The steerable nose wheel of a 39 kg drone hangs on this upright shaft. Heights count from the pivot of its trailing fork, whose cheeks are 26 mm apart and turn on a 9 mm bush through the shaft. Two ball bearings with a 15 mm bore, 5 mm wide, stand at 142 to 147 and 196 to 201 mm; the lower one's inner ring is 17.9 mm across and carries the thrust. A steering lever with a round bore sits from 202 to 209.6 mm. An M3 set screw in it bears on the shaft, and an M6 screw holds it down on a 1 mm shim, both inner rings and the spacer between them. A collar at 90 mm, bored to suit, takes 436 N from the spring. Landing brings 213 N up, 52 mm behind the shaft, and 107 N aft at 44 mm below the pivot. It works outdoors; 60 a year.

Both landing forces bend the shaft the same way, and most at the lower bearing: 107 N × 186 mm plus 213 N × 52 mm is 31 N m. On a solid 15 mm journal that is 94 MPa, far below the yield of 7075-T6, about 500 MPa. Aluminium will therefore do, anodised for the weather.

Nearly everything is round, so it is turned from bar. Below the bearings I go up to 20 mm, because the 9 mm bore for the bush then still leaves 5.5 mm of wall, and the fork's cheeks clear it by 3 mm. Under the lower bearing a step of 17.5 mm carries the thrust on the inner ring without touching the seal.

The collar is held by a 3 mm cross pin; at 436 N it shears at 31 MPa. At the top, a flat 6.5 mm from the axis keeps the steering lever from slipping, and an M6 thread takes its screw. The shaft ends 0.3 mm below the lever's top, so the screw clamps the lever.

The model, in FreeCAD:

```python
"""Nose strut. Its origin is the fork's pivot. The steering lever's set screw bears on the flat at the top."""

import FreeCAD as App
import Part
from FreeCAD import Vector

NOSE_FLOOR_Z = 281
STRUT_BEARING = (15, 24, 5, 17.9)
STRUT_D = 20
PIVOT_Z = 88
SHOCK_HIGH = (26, 90)
HOUSING_Z = (230, 289)
ARM_PLANE = 15.6
BLADE_T = 2


def block(x, y, z):
    """A box from its three ranges."""
    return Part.makeBox(x[1] - x[0], y[1] - y[0], z[1] - z[0], Vector(x[0], y[0], z[0]))


def rod(diameter, start, end):
    way = Vector(*end) - Vector(*start)
    return Part.makeCylinder(diameter / 2, way.Length, Vector(*start), way)


def turned(profile):
    """A half section (radius, z), spun about Z."""
    points = [Vector(r, 0, z) for r, z in profile]
    face = Part.Face(Part.makePolygon(points + points[:1]))
    return face.revolve(Vector(0, 0, 0), Vector(0, 0, 1), 360)


JOURNAL, STRUT_RING = STRUT_BEARING[0] / 2, STRUT_BEARING[3] - 0.4  # the strut's radius in its bearings; what bears on their inner rings
TILLER_Z = (HOUSING_Z[1] + 1, NOSE_FLOOR_Z + ARM_PLANE + BLADE_T / 2)
STRUT_TOP = TILLER_Z[1] - 0.3 - PIVOT_Z
SHAFT_FLAT = 6.5
BUSH_D = 9
NOSE_STRUT = [
    (0, -9),
    (STRUT_D / 2 - 4, -9),
    (STRUT_D / 2, -5),
    (STRUT_D / 2, HOUSING_Z[0] - PIVOT_Z - 3),
    (STRUT_RING / 2, HOUSING_Z[0] - PIVOT_Z - 1),
    (STRUT_RING / 2, HOUSING_Z[0] - PIVOT_Z),
    (JOURNAL, HOUSING_Z[0] - PIVOT_Z),
    (JOURNAL, STRUT_TOP - 0.5),
    (JOURNAL - 0.5, STRUT_TOP),
    (0, STRUT_TOP),
]
STRUT_TAP, COLLAR_PIN_HOLE = (6, 15), 2.98  # a 3 mm dowel is pressed through collar and strut

flat_side = block((-10, -SHAFT_FLAT), (-10, 10), (TILLER_Z[0] - PIVOT_Z, STRUT_TOP + 1))
top = rod(STRUT_TAP[0], (0, 0, STRUT_TOP - STRUT_TAP[1]), (0, 0, STRUT_TOP))

result = turned(NOSE_STRUT).cut([
    rod(BUSH_D, (-15, 0, 0), (15, 0, 0)),
    rod(COLLAR_PIN_HOLE, (-15, 0, SHOCK_HIGH[1]), (15, 0, SHOCK_HIGH[1])),
    flat_side,
    top,
])
Part.show(result)
```
